- Keeps 17 balls of 7.938 mm apart and evenly spaced on a 49 mm pitch circle in a greased spindle bearing. The plane of the ball centres is the datum.
- Outer ring: a 53.6 mm shoulder bore, from 3.3 to 6.9 mm behind the datum, is free to guide the cage. In front, the bore is over 56 mm.
- Inner ring: 44.3 mm shoulders on both sides.
- The bearing's side faces lie 7.0 mm either side of the datum; the cage must stay inside them.
- It turns at 6,300 rpm, pushed by the balls, at up to 100 °C.
- At assembly it already lies round the inner ring when the balls are put in from outside.
- 20,000 a year, with no money for a mould.

With no mould to be had, the cage must be machined. Brass would weigh about 21 g in this shape and laminate about 3.3 g; laminate also holds oil, useful where the rim slides at about 18 m/s. It is turned from tube, then drilled, reamed and tumbled.

Balls enter from outside, so the pockets are plain radial holes right through, 8.2 mm in diameter. The cage's 53.4 mm outside runs in the outer ring's shoulder, with 0.1 mm a side, less than the 0.13 mm in the pockets, so it doesn't hang on the balls.

The 48.6 mm bore puts the ball centres 0.2 mm inside the wall, so each ball pushes on the pocket's side and not on its rim. The bars are 0.74 mm at the bore and 1.64 mm outside, the thinnest part of the cage. A width of 12 mm leaves 1.9 mm bands beside the pockets and 1 mm to each side face.

The part in CadQuery (millimetres):

```python
"""Cage. A plain ring about its middle plane, with a radial through pocket for each ball."""

import cadquery as cq

BALLS = 17
BALL_D = 7.938  # 5/16 inch, grade 10 of ISO 3290
PITCH_D = 49  # keeps the balls' centres inside the cage's wall
CAGE_BORE = 48.6
CAGE_OUTSIDE = 53.4
CAGE_WIDTH = 12
CAGE_CHAMFER = 0.25
POCKET_D = 8.2  # reamed; more play than the cage has in the shoulder

cage = (
    cq.Workplane("XY")
    .circle(CAGE_OUTSIDE / 2)
    .circle(CAGE_BORE / 2)
    .extrude(CAGE_WIDTH / 2, both=True)
    .faces("|Z")
    .edges()
    .chamfer(CAGE_CHAMFER)
)

pocket = (
    cq.Workplane("YZ")
    .workplane(offset=(PITCH_D - BALL_D) / 2)
    .circle(POCKET_D / 2)
    .extrude(BALL_D)
)
for i in range(BALLS):
    cage = cage.cut(pocket.rotate((0, 0, 0), (0, 0, 1), i * 360 / BALLS))

result = cage
```
